Squeeze a slit collet onto a 24 mm motor shaft so firmly that 96 Nm passes by friction. The fitter has a single access hole, 23 mm to one side of the axis and level with the ring's middle, wide enough for a hexagon key.

Take that middle height as zero. The collet is 27.98 mm outside from +10 down to −6. It then steps to 29.5 mm, and a 42 mm collar begins at −12.5. Its two slits lie opposite each other. A quarter turn from them is a 4.5 mm hole at height zero, through a 2 mm wall, for keeping the ring in place while it is slack. The motor shaft behind that wall must not be touched. The surrounding bore is 73 mm up to −6.5, and at least 82 mm above that.

Everything turns at 3,000 rpm in both directions, in a dry, closed room. The motor must be removable. 400 a year.

One access hole means one screw. The ring is therefore cut right through on one side and almost through on the other, where 2.5 mm remains as a hinge. It is turned and milled from 42CrMo4, which can flex there and hold a thread, then blackened.

An M8 screw crosses the 4 mm slit 23 mm off the axis. At 24 kN its lever about the hinge is 54.75 mm, against 31.75 mm at the collet, so 41 kN reaches the collet. With friction of 0.15 on 24 mm that holds 148 Nm. The 14 mm counterbore stops 14 mm from the slit's centre plane, which leaves 12 mm of metal under the head.

The ring is 66 mm across and 20 high. Its 28 mm bore grips 16 mm of collet; below that, 30 mm clears the step. A 4 mm cross hole takes a spring pin that enters the collet's wall and keeps the slits in line. Two 6 mm holes near the hinge balance the counterbore and the open slit.

CAD program (FreeCAD, mm):

```python
"""Clamp ring."""

import FreeCAD as App
import Part
from FreeCAD import Vector

EDGE = 0.5
THREADS = {4: (0.7, 3.3, 4.5, 7), 6: (1, 5, 6.6, 10), 8: (1.25, 6.8, 9, 13), 12: (1.75, 10.2, 13.5, 18), 14: (1.5, 12.5, 15.5, 21)}
ACCESS_OFF = 23
COLLET_D = 28
COLLET_L = 16
CLAMP_D, CLAMP_H, CLAMP_HINGE, CLAMP_SLIT, CLAMP_SEAT, CLAMP_SINK_D, CLAMP_SCREW = 66, 20, 2.5, 4, 14, 14, (8, 30)
CLAMP_RELIEF_D = 30
CLAMP_PIN = (2.4, 4, 20)
CLAMP_PIN_AT = 12.5
BALANCE_HOLE, BALANCE_AT = 6, [(21, -11), (21, 11)]  # they make up for the counterbore and the open slit


def outside(start, *steps):
    """The contour of a stepped outside, downward from z = start; each step is (diameter, the z where it ends, its lead-in if any)."""
    return stepped(start, steps, 1)


def inside(start, *steps):
    """The same for a stepped bore."""
    return stepped(start, steps, -1)


def stepped(start, steps, side):
    """Points as (diameter, z), with a chamfer on the ends and on each standing corner that has room for one."""
    points = []
    for k, (d, end, *lead) in enumerate(steps):
        room = lambda n: EDGE * (n in (-1, len(steps)) or side * (d - steps[n][0]) > 3 and start - end > 2)
        (wide, long), foot = lead[0] if lead else [room(k - 1)] * 2, room(k + 1)
        points += [(d - 2 * side * wide, start)] * bool(wide) + [(d, start - long), (d, end + foot)] + [(d - 2 * side * foot, end)] * bool(foot)
        start = end
    return points


CLAMP_OUT = outside(CLAMP_H / 2, (CLAMP_D, -CLAMP_H / 2))
CLAMP_IN = inside(CLAMP_H / 2, (COLLET_D, CLAMP_H / 2 - COLLET_L), (CLAMP_RELIEF_D, -CLAMP_H / 2))


def turned(out, bore):
    # the profile stands on the -x side, so that the seam falls in the slit
    points = [Vector(-d / 2, 0, z) for d, z in bore + out[::-1]]
    half = Part.Face(Part.makePolygon(points + points[:1]))
    return half.revolve(Vector(0, 0, 0), Vector(0, 0, 1), 360)


def bored(d, depth):
    return Part.makeCylinder(d / 2, depth, Vector(0, 0, -depth))


def slit():
    r = CLAMP_SLIT / 2
    left = -CLAMP_D / 2 - CLAMP_SLIT
    right = CLAMP_D / 2 - CLAMP_HINGE - r
    z = -CLAMP_H
    a, b = Vector(left, -r, z), Vector(right, -r, z)
    c, d = Vector(right, r, z), Vector(left, r, z)
    wire = Part.Wire([
        Part.LineSegment(a, b).toShape(),
        Part.Arc(b, Vector(right + r, 0, z), c).toShape(),
        Part.LineSegment(c, d).toShape(),
        Part.LineSegment(d, a).toShape(),
    ])
    return Part.Face(wire).extrude(Vector(0, 0, 2 * CLAMP_H))


CLAMP_SCREW_SEAT = App.Placement(Vector(-ACCESS_OFF, -CLAMP_SEAT, 0), App.Rotation(Vector(1, 0, 0), 90))
CLAMP_PIN_SEAT = App.Placement(Vector(0, CLAMP_PIN_AT, 0), App.Rotation(Vector(1, 0, 0), -90))

ring = turned(CLAMP_OUT, CLAMP_IN).cut(slit())

for cutter in (
    Part.makeCylinder(CLAMP_SINK_D / 2, CLAMP_D / 2),
    bored(THREADS[CLAMP_SCREW[0]][2], CLAMP_SEAT),
    bored(CLAMP_SCREW[0], CLAMP_D),
):
    ring = ring.cut(cutter.transformed(CLAMP_SCREW_SEAT.toMatrix()))

pin = Part.makeCylinder(CLAMP_PIN[1] / 2, CLAMP_D / 2)
ring = ring.cut(pin.transformed(CLAMP_PIN_SEAT.toMatrix()))

for x, y in BALANCE_AT:
    ring = ring.cut(Part.makeCylinder(BALANCE_HOLE / 2, 2 * CLAMP_H, Vector(x, y, -CLAMP_H)))

result = ring
Part.show(result)
```
